- Holds one eye of a coil-over shock on the steel frame or on a suspension arm of a small rescue robot. One design serves all six eyes.
- The eye is 22 mm wide and 18 mm across, and turns on an M8 bolt. The bolt's axis lies 17 mm from the seat and parallel to it.
- The seat is a flat steel plate, a 22 mm steel tube or a 20 mm steel boss. The tube may run along the bolt or square to it.
- The shock leans up to 40° from square, in the plane across the bolt. Its spring seat starts 21 mm from the eye's axis.
- Load: 700 N along the shock at the end of its travel.
- Dust and stones; dry.
- Six a year.

The bolt should be held on both sides of the eye, so I fold a U from 2.5 mm S235, which welds to all three seats. Laser cutting and two bends need no tooling for six pieces.

The cheeks stand 22.4 mm apart, 0.2 mm clear of the eye on each side. With the bolt 17 mm up, the eye clears the inside of the base by 17 − 9 − 2.5 = 5.5 mm, enough for it to swing. The cheeks are 22 mm wide and end 10 mm beyond the bolt, with 10 mm corners, so they stay well short of the spring seat at 21 mm when the shock leans.

The 8.1 mm hole is drilled through both cheeks after bending, so the two stay in line. The load presses on it with 700 / (2 × 2.5 × 8.1) = 17 MPa.

The model, in build123d:

```python
"""Shock bracket."""

import math
from build123d import *

BRACKET_T = 2.5
BRACKET_IN = 22.4
BRACKET_W = 22
BRACKET_EYE = 17
X, Y, Z = Vector(1, 0, 0), Vector(0, 1, 0), Vector(0, 0, 1)
CUT = Mode.SUBTRACT


def sin(a):
    return math.sin(math.radians(a))


def tan(a):
    return math.tan(math.radians(a))


def at(point, z=Z, x=None):
    """A place: its origin, and where its z and x point."""
    z = Vector(z).normalized()
    x = Vector(x) if x is not None else X if abs(z.X) < 0.95 else Y
    return Plane(origin=Vector(point), x_dir=x - z * x.dot(z), z_dir=z).location


def rounded_edges(corners, closed=True):
    """Lines and arcs through corners (x, y) or (x, y, radius)."""
    ends = []
    for k, corner in enumerate(corners):
        p = Vector(corner[:2])
        if len(corner) < 3 or not corner[2]:
            ends.append((p, None, p))
            continue
        a, b = ((Vector(corners[j % len(corners)][:2]) - p).normalized() for j in (k - 1, k + 1))
        half = a.get_angle(b) / 2
        ends.append((p + a * (corner[2] / tan(half)), p + (a + b).normalized() * (corner[2] / sin(half) - corner[2]), p + b * (corner[2] / tan(half))))
    edges = []
    for k, (start, middle, end) in enumerate(ends):
        if middle is not None:
            edges.append(Edge.make_three_point_arc(start, middle, end))
        following = ends[(k + 1) % len(ends)][0]
        if (closed or k < len(ends) - 1) and (following - end).length > 1e-6:
            edges.append(Edge.make_line(end, following))
    return edges


def outline(*corners):
    """A face within corners (x, y) or (x, y, radius)."""
    area = sum(a[0] * b[1] - a[1] * b[0] for a, b in zip(corners, corners[1:] + corners[:1]))
    return Face(Wire(rounded_edges(corners if area > 0 else corners[::-1])))


def faces_of_sheet(path, t, r):
    """The corners of both faces of a sheet that is bent along path with the inside radius r; its thickness lies to the left."""
    ways = [(Vector(b) - Vector(a)).normalized() for a, b in zip(path, path[1:])]
    near, far = [], []
    for p, a, b in zip(path, ways[:1] + ways, ways + ways[-1:]):
        turn = a.cross(b).Z
        q = Vector(p) + Z.cross(a + b) * (t / (1 + a.dot(b)))
        near.append((*p, 0 if abs(turn) < 1e-9 else r + t * (turn > 0)))
        far.append((q.X, q.Y, 0 if abs(turn) < 1e-9 else r + t * (turn < 0)))
    return near, far


def folded(path, t, r=None):
    """The section of that sheet."""
    near, far = faces_of_sheet(path, t, r or t)
    return outline(*near, *far[::-1])


def drill(d, depth, places):
    """Holes in the piece at hand, each from its place down that place's z."""
    with Locations(*places):
        Cylinder(d / 2, depth, align=(Align.CENTER, Align.CENTER, Align.MAX), mode=CUT)


out, top = BRACKET_IN / 2 + BRACKET_T, BRACKET_EYE + 10
with BuildPart() as bracket:
    with BuildSketch(Plane.YZ):
        add(folded([(-out, top), (-out, 0), (out, 0), (out, top)], BRACKET_T))
    extrude(amount=BRACKET_W / 2, both=True)
    fillet(bracket.edges().filter_by(Axis.Y).group_by(Axis.Z)[-1], 10)
    drill(8.1, 2 * out, [at((0, out, BRACKET_EYE), Y)])

result = bracket.part
```
